Background: a lever swings 196°, 8° past centre at each end, to set a trolley's side wheels down or lift them. This part sits between the wheels' axle and a fixed bracket and makes that stroke.

Requirements
- The bracket's bearing axis is 113 mm above the floor, and the wheel's radius is 115 mm. Raised, the wheel clears the floor by 4 mm or more; set down, it reaches 8 mm or more below floor level.
- The bracket is 6.35 mm thick. Its bore can be made to suit.
- The axle is 19.9 mm thick, with a 4 mm cross hole 16.7 mm inside the bracket's outer face.
- The wheel's hub starts 9.5 mm outside that face.
- On one of the two, a 6.35 mm steel lever with a 52.3 mm hole is welded on outside the bracket.
- 1,500 N each; greased, turned by hand; 80 a year.

With the wheel's radius 2 mm more than the bearing height, both positions need at least 6 mm of eccentricity. I take 7 mm. At 8° past centre that gives 4.9 mm of clearance raised and 8.9 mm of lift.

The outside follows from it: 7 mm of throw, 10 mm of bore radius and a 5 mm wall make a radius of 22 mm. The 44 mm body is 25 mm long, so that the pin lies well inside the bracket. On 6.35 mm of plate the pressure is 5.4 MPa, which suits grease.

A collar of 52 × 9 mm fills the gap to the wheel's hub, keeps the cam from sliding inward, and fits the lever's hole.

I turn it from S235 bright bar, which welds well to the lever. The 20 mm bore is then reamed off centre in a jig, and the 4 mm cross hole runs along the throw. Zinc protects it without filling the fits.

The part in build123d (millimetres):

```python
"""Lift cam. It turns, greased, in the wheel bracket.

z points outward, to the wheel. z = 0 is the collar's inner face, which stands 0.3 mm outside the bracket's outer face.
"""

from collections import namedtuple
from build123d import *

Y = Vector(0, 1, 0)
Z = Vector(0, 0, 1)
UP = (Align.CENTER, Align.CENTER, Align.MIN)
COARSE = {3: 0.5, 4: 0.7, 5: 0.8, 6: 1, 8: 1.25, 10: 1.5, 12: 1.75, 14: 2}
Turned = namedtuple("Turned", "start outside inside edge cone", defaults=((), 0.5, None))  # outside, inside: (diameter, length) along z; cone: at the upper end
CAM_THROW = 7
CAM_D = 44
CAM_LENGTH = 25
CAM_COLLAR = (52, 9)
CAM_PIN = 17
Jig = namedtuple("Jig", "at along d depth kind pitch", defaults=("drill", None))  # kind: drill, blind, ream, tap or blind tap


def aim(at, along, across=None):
    """A place whose z axis points along."""
    return Location(Plane(origin=at, x_dir=across, z_dir=along))


def pierce(spots, along, d, depth):
    with Locations(*[aim(at, along) for at in spots]):
        Cylinder(d / 2, depth, align=UP, mode=Mode.SUBTRACT)


def drill(holes):
    """The holes that are drilled, reamed or tapped in a jig. A blind thread has three pitches of core hole under it."""
    for hole in holes:
        pierce([hole.at], hole.along, hole.d, hole.depth)
        if hole.kind == "blind tap":
            pitch = hole.pitch or COARSE[hole.d]
            pierce([hole.at], hole.along, hole.d - pitch, hole.depth + 3 * pitch)


def cross_hole(way, r, z):
    """For a 4 mm spring pin, ISO 8752."""
    return Jig(way * r + Z * z, -way, 4, 2 * r)


def contour(start, steps, edge, side):
    """Corners (r, z) of a stepped outside (side 1) or bore (side -1); its ends and proud shoulders are chamfered."""
    points, z = [], start
    for k, (d, length) in enumerate(steps):
        r = d / 2
        proud = [not 0 <= j < len(steps) or (side * (d - steps[j][0]) > 5 * edge) for j in (k - 1, k + 1)]
        points += [(r - side * edge, z), (r, z + edge)] if proud[0] else [(r, z)]
        z += length
        points += [(r, z - edge), (r - side * edge, z)] if proud[1] else [(r, z)]
    return points


def spin(shape):
    """Revolves a Turned shape about z."""
    outside = contour(shape.start, shape.outside, shape.edge, 1)
    if shape.cone:
        r, top = outside[-2][0], outside[-1][1]
        outside[-2:] = [(r, top - shape.cone[1]), (r - shape.cone[0], top)]
    inside = contour(shape.start, shape.inside, shape.edge, -1) if shape.inside else [(0, outside[0][1]), (0, outside[-1][1])]
    with BuildSketch(Plane.XZ) as section:
        Polygon(*outside, *inside[::-1], align=None)
    revolve(section.sketch, Axis.Z)


LIFT_CAM = Turned(-CAM_LENGTH, [(CAM_D, CAM_LENGTH), CAM_COLLAR], edge=0.8)
LIFT_CAM_HOLES = [cross_hole(Y, CAM_D / 2, -CAM_PIN), Jig((0, CAM_THROW, CAM_COLLAR[1]), -Z, 20, CAM_LENGTH + CAM_COLLAR[1], "ream")]

with BuildPart() as cam:
    spin(LIFT_CAM)
    drill(LIFT_CAM_HOLES)

result = cam.part
```
